Air is drawn from two suction cups through a flat duct, and the joint between the duct's wall and its screwed cover must be tight at 2,800 Pa below the air outside. Please design the seal.

Seen from above, with the origin in the middle, the wall's centre line runs on R24 about x = ±74, along straight sides at y = ±18 between these circles, and round a blind nose at each end, 13 mm wide, reaching x = ±114. Inner corners between circles and straights have R4. The wall's top is about 1.5 mm wide. The closed gap between it and the flat cover is 1.0 mm, and both are mouldings that may be slightly warped. Two round bosses, 7 mm across, hang 2.6 mm below the cover's flat underside at (92, 24) and (-92, -24). The cover is turned over and handled before it is fitted. 50,000 a year, indoors and out, up to 40 °C.

The pressure is low but the joint is long and its faces are not quite flat, so the seal has to be soft. Rubber foam 1.5 mm thick, closed to 1.0 mm, is squeezed by a third and follows the warp without bending the cover between its screws. It must be closed-cell foam, as air seeps through open cells.

The band is 3.6 mm wide on a wall of 1.5 mm. That leaves about 1 mm on either side for a gasket laid slightly off its line. Beside the cover's two bosses it can stray outward by only 0.7 mm before it meets them. It follows the wall's centre line as one closed loop, with no butt joint to leak.

A flat outline in sheet foam is cut with a steel-rule die. The foam is self-adhesive on one face and is stuck to the cover, so it stays in place while the cover is turned over and lowered.

CAD program (build123d, mm):

```python
"""Duct gasket."""

import math
from build123d import *

WHEEL_X = 74  # each suction cup's axis from the middle
DUCT_R = 24
DUCT_HALF = 18
NOSE_X = 114
NOSE_HALF = 6.5
GASKET_T = 1.5
GASKET_W = 3.6


def duct(grow=0):
    """The duct's plan: a chamber over each suction cup, joined by a straight channel, with a blind nose at each end."""
    with BuildSketch() as outline:
        with GridLocations(2 * WHEEL_X, 0, 2, 1):
            Circle(DUCT_R + grow)
        Rectangle(2 * WHEEL_X, 2 * (DUCT_HALF + grow))
        SlotOverall(2 * (NOSE_X + grow), 2 * (NOSE_HALF + grow))
        fillet([v for v in outline.vertices() if abs(math.hypot(abs(v.X) - WHEEL_X, v.Y) - DUCT_R - grow) < 0.01 and abs(v.Y) > 1], 4 - grow)
    return outline.sketch


outline = duct

with BuildPart() as band:
    extrude(outline(GASKET_W / 2), GASKET_T)
    extrude(outline(-GASKET_W / 2), GASKET_T, mode=Mode.SUBTRACT)

result = band.part
```
